Two of these contacts go into each toy, 200,000 a year, to take current of up to 150 mA from the plus face of a pair of LR44 cells, 11.6 mm across, which a spring pushes against it with up to about 2 N. It stands against the end wall of a 12 mm wide, round-bottomed plastic trough; measured from the body's seam plane, the cells' axis is 6.05 mm up, the end wall stops at 9 mm and the door's boss begins at 11 mm. A slot of 2.62 x 0.3 mm through the trough's floor ends at -2 mm, and a lead is hand-soldered behind it, far enough off not to melt the plastic; cells drop in from above.

The slot sets the thickness: 0.2 mm strip enters a 0.3 mm gap freely. I stamp and bend it from phosphor bronze, which conducts, solders well and stays springy, and plate it with nickel.

The blade is 5 mm wide, and its shoulders stop on the curved trough floor. Below it a 2.2 mm tag passes the slot. Two barbs on each edge measure 2.7 mm across, 0.08 mm more than the slot, so they bite as the tag is pushed in and no other fastening is needed. The tag's solder hole lies at -5 mm, 3 mm clear of the plastic.

A 0.3 mm ridge at the height of the cells' axis makes contact at the middle of the cell. At the top, a 1 mm lip leans back over the wall, so a cell pushed in from above slides past without catching the edge.

CAD program (build123d, mm):

```python
"""Plus plate."""

from build123d import *

PLAY, LEAD_IN = 0.1, 0.3
CELL_Y = 6.05
SHELF_Y = 9
STRIP_T, STRIP_W, STRIP_BEND_R = 0.2, 5, 0.8
BLADE_Y, PLATE_RIDGE, PLATE_LIP = (0.63, 10.9), 0.3, 1
TAG_W, TAG_Y, TAG_HOLE_D, TAG_HOLE_Y = 2.2, -6.5, 0.8, -5  # the lead is soldered 3 clear of the plastic
TAG_BARB_W, TAG_BARB_Y, TAG_BARB_LONG = 2.7, (-0.1, -1.1), 0.7


def polar(radius, angle):
    return Vector(radius, 0).rotate(Axis.Z, angle)


def tag_edge():
    """One edge of a contact's tag from its tip to the blade, as (along, across): two barbs, each ramped toward the tip."""
    barbs = [point for y in TAG_BARB_Y[::-1] for point in ((y - TAG_BARB_LONG, TAG_W / 2), (y - PLAY, TAG_BARB_W / 2), (y, TAG_BARB_W / 2), (y, TAG_W / 2))]
    return [(TAG_Y, TAG_W / 2 - LEAD_IN), (TAG_Y + LEAD_IN, TAG_W / 2), *barbs, (BLADE_Y[0], TAG_W / 2)]


def plate_line():
    """A low ridge that meets the middle of the cell, and a lip that leans back over the wall and leads the cell in."""
    lip = Vector(0, SHELF_Y + 0.4)
    return [Vector(0, BLADE_Y[0] + 1.5), Vector(PLATE_RIDGE, CELL_Y), lip, lip + polar(PLATE_LIP, 125)]


line = plate_line()

with BuildPart() as blade:
    with BuildSketch(Plane.XZ):
        with BuildLine() as middle:
            FilletPolyline(Vector(0, TAG_Y), *line, radius=STRIP_BEND_R + STRIP_T / 2)
        trace(middle.line, line_width=STRIP_T)
    extrude(amount=STRIP_W / 2, both=True)
    with BuildSketch(Plane.YZ):
        Polygon(*[(across, along) for along, across in tag_edge()][::-1], (0.1, TAG_Y - 1), (STRIP_W, TAG_Y - 1), (STRIP_W, BLADE_Y[0]), align=None)
        mirror(about=Plane.YZ)
        with Locations((0, TAG_HOLE_Y)):
            Circle(TAG_HOLE_D / 2)
    extrude(amount=STRIP_T, both=True, mode=Mode.SUBTRACT)

result = blade.part
```
